The right drive wheel of a floor robot hangs on a swinging gear case; with the wheel axle as datum (x forward, y up, z outward), it carries a motor of 24.4 × 30.8 mm at x 52.35 behind z 0, held by two M3 screws 17 mm apart, two 8 × 3 mm bushes that start at z -8 and 0.5, and 2 mm gear pins at x 19.95 and 37.35, and a lid closes it at z 7.5. It swings 22° down about the motor's axis in a fixed bearing, which tapers from 28.4 mm across at z 0 to 27.8 at z -31, and stops on a ledge 9.5 mm below the datum and 21 to 26 mm behind it. Raised, it rests against a fixed rib right over the axle, 18.85 mm above the datum. On its way down it presses the lever of a drop switch, whose tip waits 5.5 mm behind the motor's axis and 20.5 mm above it, and reaches out to z 1.6. A 14 N spring pulls rearward 26.5 mm above the motor's axis at z 6, the wheel brings 13 N and 0.5 N m, gears reach 14.3 mm from their pins, and 60,000 are needed a year.

One moulding can be gearbox, motor mount and pivot, which keeps the shafts in line. I choose ABS, parted at the lid's joint.

The motor sits in a sleeve whose outside is the journal. Its 0.6° taper is both the mould's draft and the fit in the bearing, with 0.12 mm of radial play. The sleeve's wall runs from 1.85 mm at the motor's face to about 1.2 mm at the open end.

The gear room has 2 mm walls and a 1.5 mm floor, and a step 1 mm deep round its rim takes the lid. The bushes are pressed into 7.95 mm seats and the pins into 1.97 mm holes. Raised bosses hold the gears at their levels.

The spring's lever is 3 mm thick and about 11 mm wide at its root. The spring bends it with 14 N × 12.3 mm, under 5 MPa. A tab at the rear lands flat on the ledge when the arm is down. Three ears take the lid's screws.

The part in FreeCAD (millimetres):

```python
"""Right gear case."""

import math
import FreeCAD as App
import Part
from FreeCAD import Vector

DRAFT = 0.6
SMALL = 2.2
THIN_COVE = 0.7
TYRE_R = 33.5
STAGES = ((0.5, 12, 48), (0.6, 12, 46), (0.7, 12, 45))  # module, pinion, wheel: 57.5 to 1
LEVELS = ((1.9, 5.1), (5.5, 8.9), (9.3, 12.9))  # of the three meshes in the case
SHAFTS = [sum(m * (a + b) / 2 for m, a, b in STAGES[k:]) for k in range(3)]  # motor and pins, from the axle
ARM = SHAFTS[0]
ARM_DROP = 22
CASE_R = 18.9
SLEEVE_R = 14.2
SLEEVE_L = 31
CASE_SPLIT = 7.5
CASE_EARS = ((-15.1, 15.1), (30, 18.8), (26, -19.1))
LEVER_H, LEVER_R, LEVER_T = 26.5, 3.8, 3
BUSH_D = 8
BUSH_L = 3
BUSH_Z = (-8, 0.5)
PIN_D, PIN_Z, PIN_FLOOR = 2, (0.4, 14.4), 0.95  # the gears' pins, shut in between case and lid
WHEEL_MOTOR, WHEEL_MOTOR_HOLES = (24.4, 30.8), 17  # 370 size
KERB_Z = 24


def outline(points):
    """The plan of a polygon, its points counterclockwise. A plan gives the wire at a height, with its sides moved in."""
    def plan(less_by, z):
        corners = []
        for k, point in enumerate(points):
            before, here, after = Vector(*points[k - 1]), Vector(*point), Vector(*points[(k + 1) % len(points)])
            n1 = Vector(0, 0, 1).cross(here - before).normalize()
            n2 = Vector(0, 0, 1).cross(after - here).normalize()
            corners.append(here + (n1 + n2) * (less_by / (1 + n1.dot(n2))) + Vector(0, 0, z))
        return Part.makePolygon([*corners, corners[0]])
    return plan


def rect(x0, x1, y0, y1):
    return outline([(x0, y0, 0), (x1, y0, 0), (x1, y1, 0), (x0, y1, 0)])


def link(a, ra, b, rb):
    """The plan of two circles and the tangents between them."""
    def plan(less_by, z):
        p, q = Vector(a[0], a[1], z), Vector(b[0], b[1], z)
        rp, rq = ra - less_by, rb - less_by
        way = (q - p).normalize()
        angle = math.degrees(math.acos((rp - rq) / (q - p).Length))
        left, right = (App.Rotation(Vector(0, 0, 1), side * angle).multVec(way) for side in (1, -1))
        return Part.Wire([
            Part.LineSegment(p + right * rp, q + right * rq).toShape(),
            Part.Arc(q + right * rq, q + way * rq, q + left * rq).toShape(),
            Part.LineSegment(q + left * rq, p + left * rp).toShape(),
            Part.Arc(p + left * rp, p - way * rp, p + right * rp).toShape(),
        ])
    return plan


def lean(height, angle=DRAFT):
    """How far a drafted wall moves over that height."""
    return height * math.tan(math.radians(angle))


def prism(plan, z0, z1, angle=DRAFT):
    """The plan, drawn at z0 and extruded to z1. It narrows on its way by the draft angle, and widens if that is negative."""
    return Part.makeLoft([plan(0, z0), plan(lean(abs(z1 - z0), angle), z1)], True, True)


def cone(x, y, d0, z0, d1, z1):
    if z0 > z1:
        d0, z0, d1, z1 = d1, z1, d0, z0
    return Part.makeCone(d0 / 2, d1 / 2, z1 - z0, Vector(x, y, z0))


def rod(x, y, d, z0, z1):
    return Part.makeCylinder(d / 2, abs(z1 - z0), Vector(x, y, min(z0, z1)))


def post(x, y, d, root, tip):
    """A drafted boss or core pin, d across at its tip."""
    return cone(x, y, d + 2 * lean(abs(tip - root)), root, d, tip)


def pilot(x, y, screw, mouth, end):
    """The cored hole for a thread-forming screw."""
    return cone(x, y, 0.82 * screw, mouth, 0.82 * screw - 2 * lean(abs(end - mouth)), end)


def seat(d, mouth, floor):
    """A bore for a press fit, with its lead-in."""
    neck = mouth + math.copysign(0.4, floor - mouth)
    return cone(0, 0, d + 0.5, mouth, d, neck).fuse(rod(0, 0, d, neck, floor))


def eased(room, r, end):
    """A room that is to be cut out, with the edges of its closed end, at that height, rounded."""
    return room.makeFillet(r, [e for e in room.Edges if abs(e.CenterOfMass.z - end) < 0.01])


def case_plan(less_by=0, nose=SLEEVE_R):
    return link((0, 0), CASE_R - less_by, (ARM, 0), nose - less_by)


def sleeve(play, z0, z1):
    """The drafted sleeve round the motor, which is the arm's journal, or its bearing."""
    return cone(ARM, 0, 2 * (SLEEVE_R - 0.1 + play + lean(z0)), z0, 2 * (SLEEVE_R - 0.1 + play + lean(z1)), z1)


def case_ears(z0, z1):
    return [prism(link((x, y), 2.8, (x + 2.9 * (x < 0), y - math.copysign(2.9 if x < 0 else 3.6, y)), 2.4), z0, z1) for x, y in CASE_EARS]


def gear_case():
    bore = WHEEL_MOTOR[0] + 0.1
    part = prism(case_plan(), CASE_SPLIT, 0)
    part = part.fuse([*case_ears(CASE_SPLIT, 0), sleeve(0, 0, -SLEEVE_L), post(0, 0, 11.4, 0, BUSH_Z[0])]).removeSplitter()
    # the lever for the spring, its rib that works the drop switch, and the tab that lands on the kerb
    tab = outline([(-24, KERB_Z, 0), (-19.8, KERB_Z, 0), (-14, 17, 0), (-4, 22, 0), (-4, 29.5, 0), (-17, 29.4, 0), (-24, 26.6, 0)])  # as it lies when dropped
    tab = prism(tab, CASE_SPLIT, CASE_SPLIT - LEVER_T).translated(Vector(-ARM, -TYRE_R, 0))
    tab = tab.rotated(Vector(0, 0, 0), Vector(0, 0, 1), -ARM_DROP).translated(Vector(ARM, 0, 0))
    part = part.fuse([
        prism(link((ARM, LEVER_H), LEVER_R, (ARM - 2.2, 12), LEVER_R + 2.2), CASE_SPLIT, CASE_SPLIT - LEVER_T),
        prism(rect(ARM - 0.9, ARM + 1.5, 13, LEVER_H - 2), CASE_SPLIT - LEVER_T, 0.1),
        tab,
    ]).removeSplitter()
    # the gears' room, the lap and the motor's bore
    for room in (eased(prism(case_plan(2), CASE_SPLIT, 1.5), THIN_COVE, 1.5),
                 prism(case_plan(1), CASE_SPLIT - 1, CASE_SPLIT, -3),
                 eased(post(ARM, 0, bore, -SLEEVE_L - 1, 0), THIN_COVE, 0)):
        part = part.cut(room)
    part = part.removeSplitter()
    # bosses and seats for the bushes and the pins, and the screws' holes
    part = part.fuse([
        post(0, 0, 11, 1, BUSH_Z[1] + BUSH_L),
        post(SHAFTS[1], 0, 4.5, 1, LEVELS[0][0] - 0.1),
        post(SHAFTS[2], 0, 4.5, 1, LEVELS[1][0] - 0.1),
        *(post(x, 0, 3.8, 0.2, PIN_Z[0] - PIN_FLOOR) for x in SHAFTS[1:]),
    ]).removeSplitter()
    holes = [
        *(seat(BUSH_D - 0.05, *ends) for ends in ((BUSH_Z[0], BUSH_Z[0] + BUSH_L), (BUSH_Z[1] + BUSH_L, BUSH_Z[1]))),
        post(0, 0, 6.6, BUSH_Z[0], BUSH_Z[1] + 1),
        rod(ARM, 0, 6.5, -1, 2),
        rod(ARM, LEVER_H, 2.6, 0, 9),
        *(rod(ARM, side * WHEEL_MOTOR_HOLES / 2, 3.2, -1, 2) for side in (1, -1)),
        *(rod(x, 0, PIN_D - 0.03, PIN_Z[0], 6) for x in SHAFTS[1:]),
        *(pilot(x, y, SMALL, CASE_SPLIT, -0.1) for x, y in CASE_EARS),
    ]
    for hole in holes:
        part = part.cut(hole)
    return part.removeSplitter()


result = gear_case()
Part.show(result)
```
